We need the sheets for the stator core of a small eight-pole servo motor: 50,000 cores a year, each stacked to 30 mm. All positions are from the motor's axis.

- Inside turns a 29.0 mm rotor; keep a gap of 0.5 mm.
- Outside, a hot aluminium frame is slipped on, bore 53.00 to 53.03 mm. It must still grip after warming by 80 K, as it carries the heat away.
- The frame's bore has open channels 3.4 mm wide, reaching 30.5 mm out, at 152° and 332°. Use them to back up the grip against 1.9 Nm.
- A knurled earth pin, 1.56 mm, is driven into the core 27.7 mm out, in one of those channels.
- Twelve coils, one to a tooth, teeth at 7.5° and every 30°. A needle winds them and needs a 1 mm lane between coils.

The field alternates at 200 Hz in rated running, 300 Hz at most.

At 200 Hz the sheet must be thin and insulated from its neighbours. I take 0.5 mm M400-50A, sold varnished on both faces. Three million a year pays for a progressive die. The cut edges stay bare, so pin and frame touch metal.

The bore is 30 mm. The teeth are 4 mm wide, and the ring behind them is 2.1 mm at its thinnest, about half a tooth, since a tooth's flux splits two ways. Slot mouths of 2 mm let the needle through.

The rim is drawn at 53.09 mm, which is also its lower limit; the upper is 53.15 mm. Aluminium outgrows steel by about 0.05 mm over 53 mm and 80 K, which leaves 0.04 mm of the nominal fit. At worst, a 53.09 mm sheet in a 53.03 mm bore starts with 0.06 mm and keeps about 0.01 mm, so it still grips and carries the heat. A sheet of 53.07 mm would start with 0.04 mm there and end about 0.01 mm loose, so the band allows nothing below the drawn size. To back up the grip against torque, two tabs, 3.2 mm wide and reaching 29.3 mm out, sit in the channels. Each row of tabs then takes about 34 N at peak torque.

Both tabs have a 1.5 mm hole for the pin, so a sheet also fits after half a turn.

CAD program (build123d, mm):

```python
"""Lamination."""

import math
from build123d import *

stator_d = 53
teeth, tooth_w, stator_bore_d, stator_turn = 12, 4, 30, 7.5
slot_start, slot_end, slot_mouth, tip_t = 16.2, 23.6, 2, 0.6
lamination_t = 0.5
shrink_fit, tab_w, tab_r = 0.09, 3.2, 29.3  # the frame goes on at 170 C; 80 K of warming in service leaves 0.04 of the fit
rim_band = [0, 0.06]  # limits of the rim's diameter about the drawn size: in the widest bore, 0.01 of the fit is left when warm
earth_r = 27.7
earth_pin_d = 1.5
cover_screw_x = 25.5
cover_screw_y = 13.5
tab_angle = math.degrees(math.atan2(cover_screw_y, -cover_screw_x))  # the core's two tabs lie in channels of the frame


def slot_side(x, clear):
    """How far from a tooth's middle a line lies that keeps clear of the slot's middle."""
    half = math.radians(180 / teeth)
    return x * math.tan(half) - clear / math.cos(half)


def lamination_outline():
    bore_r = stator_bore_d / 2
    tooth = [(slot_end + 1, tooth_w / 2), (slot_start, tooth_w / 2), *[(x, slot_side(x, slot_mouth / 2)) for x in (bore_r + tip_t, bore_r - tip_t)]]
    with BuildSketch() as outline:
        Circle((stator_d + shrink_fit) / 2)
        RectangleRounded(2 * tab_r, tab_w, 0.4, rotation=tab_angle)
        with PolarLocations(earth_r, 2, tab_angle):
            Circle(earth_pin_d / 2, mode=Mode.SUBTRACT)
        RegularPolygon(slot_end, teeth, major_radius=False, rotation=stator_turn + 180 / teeth, mode=Mode.SUBTRACT)
        with PolarLocations(0, teeth, stator_turn):
            Polygon(*tooth, *[(x, -y) for x, y in reversed(tooth)], align=None)
        Circle(bore_r, mode=Mode.SUBTRACT)
    return outline.sketch


with BuildPart() as lamination:
    extrude(lamination_outline(), lamination_t)

result = lamination.part
```
